A long thin shaft takes a small motor's torque through the middle of a robot's wrist to a mitre gear. Distances run back from the gear's apex.

- Mitre gear: bore 12 mm, from 15 to 29 mm; must not slip.
- Two needle bearings without inner rings, for 15 mm, at 32 to 44 and 79 to 91 mm.
- Surrounding tube: 19 mm bore, as far as 357 mm; it turns at another speed.
- Seal for 15 mm: 362 to 369 mm.
- Ball bearing 12 × 32 × 10: 370 to 380 mm. It locates the shaft both ways, with a 0.5 mm shim on each side that is exchanged to set the gear's mesh.
- Motor coupling: clamps on 11 mm, from 386 to 407 mm.
- 12 N m at peak, 5,425 rpm, in oil.
- 200 a year.

Needles that run straight on the shaft need a hard, ground surface. Bought hardened and ground 15 mm bar already has it, so only the ends are turned, and the seats of gear and ball bearing ground.

The 15 mm runs unbroken from 29 to 369.5 mm, under both needle bearings and the seal, with 2 mm to the tube around it. Over the 290 mm between ball bearing and rear needles it would whirl near 21,500 rpm, four times its speed.

At the front a 12.04 mm seat holds the gear by press fit, with no keyway to weaken so small a section. At the back a step and a circlip groove enclose bearing and shims, so the shaft can be shifted by changing shims. Ground right up to that step, the seat would keep a radius in the corner, on which the close-fitting shim would ride up: with 0.05 mm of play all round, a radius of 0.2 mm holds it 0.07 mm off the step. So the wheel runs out into a relief at the foot of the step, 1 mm wide and 0.2 mm deep. It lies under the shim and the first 0.5 mm of the bearing, whose bore is rounded there, and leaves the shaft 11.6 mm thick.

The tail is 11 mm and smooth for the clamp. It is the thinnest section: 16 × 12,000 / (π × 11³) = 46 MPa in torsion, which is little for this steel. The whole shaft is 393 mm long.

The model, in CadQuery:

```python
"""A6 shaft. The gear's apex is the origin, and the shaft runs back from it along -z."""

import cadquery as cq

TIGHT = 0.04
SNUG = 0.01
GEAR_ROOM = (-350, -304)
LID_T = 22
LID_BOSS = 12
BELL = (96, 66)
A6_SHAFT_D = 15
BEVEL_BORE = 12
BEVEL_HUB = 29
SHAFT_BEARING = (12, 32, 10)
SHIM = (12, 18, 0.5)
SHAFT_CLIP = (11.5, 1.1, 1, 1.8, 3.3, 1)
STEP_RELIEF = (1, 0.2)  # at the foot of the bearing's step, along and deep: the grinding wheel runs out here, and the shim lies flat
HAND_MOTOR_SHAFT = (19, 30)  # across, long


def groove(r, clip, z, way):
    """A circlip's groove in a wall of radius r, from z toward way."""
    return [(r, z), (clip[0] / 2, z), (clip[0] / 2, z + way * clip[1]), (r, z + way * clip[1])]


LID_FACE = GEAR_ROOM[0] - LID_T
BELL_FACE = LID_FACE - BELL[1]
BEVEL_SEAT = (BEVEL_BORE + TIGHT) / 2
SHAFT_BEARING_X = (LID_FACE + 2 - SHAFT_BEARING[2], LID_FACE + 2)
BOSS_FACE = LID_FACE - LID_BOSS
SHAFT_STEP = SHAFT_BEARING_X[1] + SHIM[2]
SHAFT_CLIP_X = SHAFT_BEARING_X[0] - SHIM[2]
A6_SHAFT_END = BELL_FACE + HAND_MOTOR_SHAFT[1] + 2
A6_JOURNAL, A6_TAIL = (SHAFT_BEARING[0] + SNUG) / 2, 11 / 2
A6_SHAFT = [
    (0, A6_SHAFT_END),
    (A6_TAIL, A6_SHAFT_END),
    (A6_TAIL, BOSS_FACE),
    (A6_JOURNAL, BOSS_FACE),
    *groove(A6_JOURNAL, SHAFT_CLIP, SHAFT_CLIP_X, -1)[::-1],
    (A6_JOURNAL, SHAFT_STEP - STEP_RELIEF[0]),
    (A6_JOURNAL - STEP_RELIEF[1], SHAFT_STEP - STEP_RELIEF[0]),
    (A6_JOURNAL - STEP_RELIEF[1], SHAFT_STEP),
    (A6_SHAFT_D / 2, SHAFT_STEP),
    (A6_SHAFT_D / 2, -BEVEL_HUB),
    (BEVEL_SEAT, -BEVEL_HUB),
    (BEVEL_SEAT, -13),
    (0, -13),
]

shaft = cq.Workplane("XZ").polyline(A6_SHAFT).close().revolve(360, (0, 0), (0, 1))

# both ends, then the two shoulders of the thick length
shaft = shaft.faces("<Z or >Z").edges().chamfer(0.5)
widest = cq.selectors.RadiusNthSelector(-1)
shaft = shaft.edges("%CIRCLE").edges(widest).edges("<Z").chamfer(0.5)
shaft = shaft.edges("%CIRCLE").edges(widest).edges(">Z").chamfer(0.3)

result = shaft
```
